Staff turn this handle at the back of a robot's base to raise its drive wheels, so that a dead robot can be pushed away. It also has to show at a glance whether the wheels are up or down. Distances are along the shaft, from its end face, outward positive.

- Shaft: 10 mm diameter, M4 thread 10 deep in its end, a 4 mm cross pin 16 long at −18.
- Cover: 20 mm hole round the shaft; its curved outer face reaches at most +14 near the hole.
- Torque: about 1.5 N m, by hand, over half a turn plus 15° at each end.
- Room: at most +50 outward; a bumper passes 40 mm below the shaft's axis.
- It must come off from outside with one screw, because the cover lifts off over the shaft.
- Splashes and cleaning agents; 100 a year.

A hundred a year do not pay for a mould, so the knob is printed solid in PETG, standing on its grip.

An 18 mm sleeve passes the cover's 20 mm hole and reaches 23 mm back over the shaft. One open slot, 4.2 wide, drops over the cross pin, so the pin carries the torque and the M4 screw only holds the knob on. 1.5 N m puts about 230 N on the pin, roughly 20 MPa on the plastic, which is still less than half of what PETG yields at.

The grip is a bar 52 long, 10 wide and 17 high. It needs about 29 N at each end. It sits 6 mm off centre, so one wing reaches 32 mm and the other 20, and the long one points to where the wheels are. Its underside at +19 clears the cover by at least 5 mm, and it ends at +36. The screw's head sits in an 8.5 mm recess over a 4 mm floor.

The slot is on the long wing's side only. With two slots, and a pin that stands out at both ends, the knob would also go on half a turn wrong. The long wing would then point down while the wheels are up and their brakes hold nothing. The shaft's designer is asked for a pin 12 mm long instead of 16, sunk 1 mm on one side and standing out 3 mm on the other, the side that faces down when the wheels are down. Held the wrong way round, the sleeve then stops on the pin, with the knob 7 mm too far out. Over the 16 mm pin this knob does not go on at all.

The model, in CadQuery:

```python
"""Lift knob. Its sleeve reaches through the cover and takes the shaft's cross pin in a slot; the long wing points where the wheels are, down or up. Its origin is on the shaft's end."""

import cadquery as cq

CLEAR = {3: 3.4, 4: 4.5, 5: 5.5, 6: 6.6, 8: 9, 10: 10.5}
LIFT_SHAFT_END = 153
LIFT_BORE = 10.3
LIFT_PIN_D = 4
KNOB_PIN_AT = LIFT_SHAFT_END - 18
KNOB_D = 18
KNOB_SLEEVE = 23
KNOB_FLOOR = 4
KNOB_L = 36
KNOB_WING = (52, 10, 17)
KNOB_WING_AT = 6
ACCESS_HOLE = 8.5

head = cq.Workplane("XY", origin=(0, 0, KNOB_L - KNOB_WING[2]))
knob = (
    head.circle(KNOB_D / 2)
    .extrude(KNOB_WING[2])
    .union(head.center(KNOB_WING_AT, 0).slot2D(*KNOB_WING[:2]).extrude(KNOB_WING[2]))
    .faces(">Z")
    .edges()
    .chamfer(1)
)

core = (
    cq.Workplane("XY")
    .circle(KNOB_D / 2)
    .circle(CLEAR[4] / 2)
    .extrude(KNOB_L - 2)
    .faces("<Z")
    .edges(cq.selectors.RadiusNthSelector(0))
    .chamfer(0.5)
)
sleeve = (
    cq.Workplane("XY")
    .circle(KNOB_D / 2)
    .circle(LIFT_BORE / 2)
    .extrude(-KNOB_SLEEVE)
    .faces("<Z")
    .edges()
    .chamfer(0.5)
)
knob = knob.union(core).union(sleeve)

access = cq.Workplane("XY", origin=(0, 0, KNOB_FLOOR)).circle(ACCESS_HOLE / 2).extrude(KNOB_L)
knob = knob.cut(access)

# one slot, on the long wing's side, so that the knob fits only one way round
pin_slot = (
    cq.Workplane("XY", origin=(KNOB_D / 2, 0, KNOB_PIN_AT - LIFT_SHAFT_END + LIFT_PIN_D))
    .rect(KNOB_D, LIFT_PIN_D + 0.2)
    .extrude(-KNOB_SLEEVE)
)
knob = knob.cut(pin_slot)

result = knob
```
